An M5 button-head bolt clamps a piece of slotted 20 x 20 mm profile down onto a robot's rail. The profile is 62 mm long, and the bolt passes through it 53.8 mm from its inner end. The trouble is that the head is 9.5 mm across and the slot under it is 6 mm wide, between lips only 1.8 mm thick. We need something that carries the head across the slot, under bolt preload plus 260 N of lift. On one of the four profiles a plastic brace also stands on top, covering 46 mm from the inner end over the full 20 mm width; its height can be made to suit. Indoor use, four pieces a year.

Without a cap the head would rest on 1.75 mm of thin lip at each side. A flat plate spreads its load along both lips.

I laser-cut it from 3 mm 5052 sheet, 62 x 20 mm, so it covers the whole profile. A washer as thick and 15 mm across would be enough under the bolt (a plain M5 one, at 10 mm, hardly reaches further than the head), but the full length also gives the brace a level seat. The brace ends at 46 mm and the head begins at 49, so they don't meet.

One 5.5 mm hole sits 53.8 mm from the inner end. The plate is symmetrical about its long axis, so the same piece serves all four places, and the corners are rounded to 2 mm for hands.

CAD program (FreeCAD, mm):

```python
"""Outrigger cap. It carries the bolt's head across the profile's slot."""

import FreeCAD as App
import Part
from FreeCAD import Vector

CLEAR = {3: 3.4, 4: 4.5, 5: 5.5, 2.9: 3.4, 3.5: 4}  # clearance holes
BEARING_BODY = 6.35
STACK = 12.7
RAIL_W = 25.4
RAIL_IN = 130
RAIL_X = RAIL_IN + RAIL_W / 2
SLOT = 20
SHEET_T = 3
STACK_X = 6.5 * STACK  # from the robot's middle to a bearing's inner face; the profile starts one BEARING_BODY further out
PLATE_OUT = STACK_X + BEARING_BODY
OUTRIGGER_L = 62


cap = Part.makeBox(OUTRIGGER_L, SLOT, SHEET_T, Vector(0, -SLOT / 2, 0))
cap = cap.makeFillet(2, [e for e in cap.Edges if e.BoundBox.ZLength > SHEET_T / 2])
hole = Part.makeCylinder(CLEAR[5] / 2, SHEET_T + 2, Vector(RAIL_X - PLATE_OUT, 0, -1))
cap = cap.cut(hole)

result = cap
Part.show(result)
```
